Everything that enters the robot's base comes through one removable panel at the rear. Datum: panel centre, seen from outside.

- Base: window 112 × 102 mm with a gasket 5 mm wide round it; flat land 146 × 126 mm; M4 threads at (±65, ±46), and one at (65, −17) for the cell's earth lead.
- Power socket: 41.3 mm barrel, four M3 screws on a 39.7 mm square; its plug's nut is 50 mm across.
- Signal socket: 24 mm barrel, M3 on a 26 mm square; nut 34 mm.
- Two air unions M10 × 1 and a vent M8 × 1, all sealed on the outer face.
- Back-up cells: a 62 × 40 mm board comes out on its own cover, which has M3 screws at ±40.5 by ±19 mm from its own centre and a foam gasket 4 mm wide and 1.5 mm thick, to be squeezed to 1 mm.
- One M4 earth screw on the inside.

Plugs are turned by hand. IP65; 1,000 a year.

The fittings should screw straight into the panel, because loose nuts behind it would be out of reach once it is mounted. That sets the thickness: in 4 mm an M10 × 1 union gets four turns, and the M3 screws get eight.

The outline, 142 × 120 mm, and the plain holes are laser-cut from S235. Threads, the battery window and its rebate follow on the mill. The part is powder coated with threads and earth points masked, so that the earth screws touch bare steel.

The two sockets share the upper half, 51 mm apart. Their plug nuts then leave 51 − 25 − 17 = 9 mm between them. That is too narrow for a finger, so each nut is gripped from above and below, where there is room. Unions and vent stand in a column at the lower left.

The battery window, 66 × 44 mm, takes the lower right and lets the board pass with 2 mm on each side. Round it a rebate 4 mm wide and 1 mm deep sets the gasket's squeeze and leaves 3 mm of steel.

Thirteen threads run right through into the base where no gasket shuts them: eight for the sockets, four for the battery cover and one for the inner earth screw. Dry screws would let water in there and miss IP65, so the twelve M3 screws go in with liquid thread lock and the earth screw with thread sealant, which fill the threads. The battery cover's four need it afresh each time the cover has been off.

CAD program (CadQuery, mm):

```python
"""Connector panel."""

import cadquery as cq

GAP = 1  # depth of a gasket's rebate
PANEL = (-71, 71, -60, 60, 8)
PANEL_SCREWS = [(u, v) for u in (-65, 65) for v in (-46, 46)]
# sockets: at, holes, back
POWER_INLET = ((22, 28), 39.7, 41.3)  # MIL-DTL-5015, shell 28
SIGNAL_INLET = ((-29, 28), 26, 24)
AIR_INLETS, VENT, CELL_EARTH, PANEL_EARTH = [(-46, -6), (-46, -24)], (-46, -42), (65, -17), (-24, 6.5)
BATTERY_AT = (8, -27)
BATTERY_WINDOW = (-33, 33, -22, 22, 4)
BATTERY_SCREWS = [(u, v) for u in (-40.5, 40.5) for v in (-19, 19)]
PANEL_PLATE = 4
CLEAR = {4: 4.5}
BATTERY_REBATE = 4  # round a window, so wide


def oblong(u0, u1, v0, v1, r, thickness, margin=0):
    """A flat block with rounded corners, standing on z = 0, wider all round by the margin."""
    return (
        cq.Workplane("XY")
        .box(u1 - u0 + 2 * margin, v1 - v0 + 2 * margin, thickness, centered=(True, True, False))
        .edges("|Z")
        .fillet(r + margin)
        .translate(((u0 + u1) / 2, (v0 + v1) / 2, 0))
    )


def moved(spots, at):
    return [(u + at[0], v + at[1]) for u, v in spots]


def square(side_length):
    return [(u, v) for u in (-side_length / 2, side_length / 2) for v in (-side_length / 2, side_length / 2)]


window = oblong(*BATTERY_WINDOW, PANEL_PLATE).translate((*BATTERY_AT, 0))
rebate = oblong(*BATTERY_WINDOW, GAP, BATTERY_REBATE).translate((*BATTERY_AT, PANEL_PLATE - GAP))

result = (
    oblong(*PANEL, PANEL_PLATE)
    .cut(window)
    .cut(rebate)
    .faces(">Z")
    .workplane(origin=(0, 0, 0))
    .pushPoints([*PANEL_SCREWS, CELL_EARTH])
    .hole(CLEAR[4])
)

for at, holes, back in (POWER_INLET, SIGNAL_INLET):
    result = result.pushPoints([at]).hole(back + 0.5)
    # socket screws
    result = result.pushPoints(moved(square(holes), at)).hole(3)

result = (
    result
    # battery cover screws
    .pushPoints(moved(BATTERY_SCREWS, BATTERY_AT))
    .hole(3)
    # earth screw
    .pushPoints([PANEL_EARTH])
    .hole(4)
    # air inlets
    .pushPoints(AIR_INLETS)
    .hole(10)
    # vent
    .pushPoints([VENT])
    .hole(8)
)
```
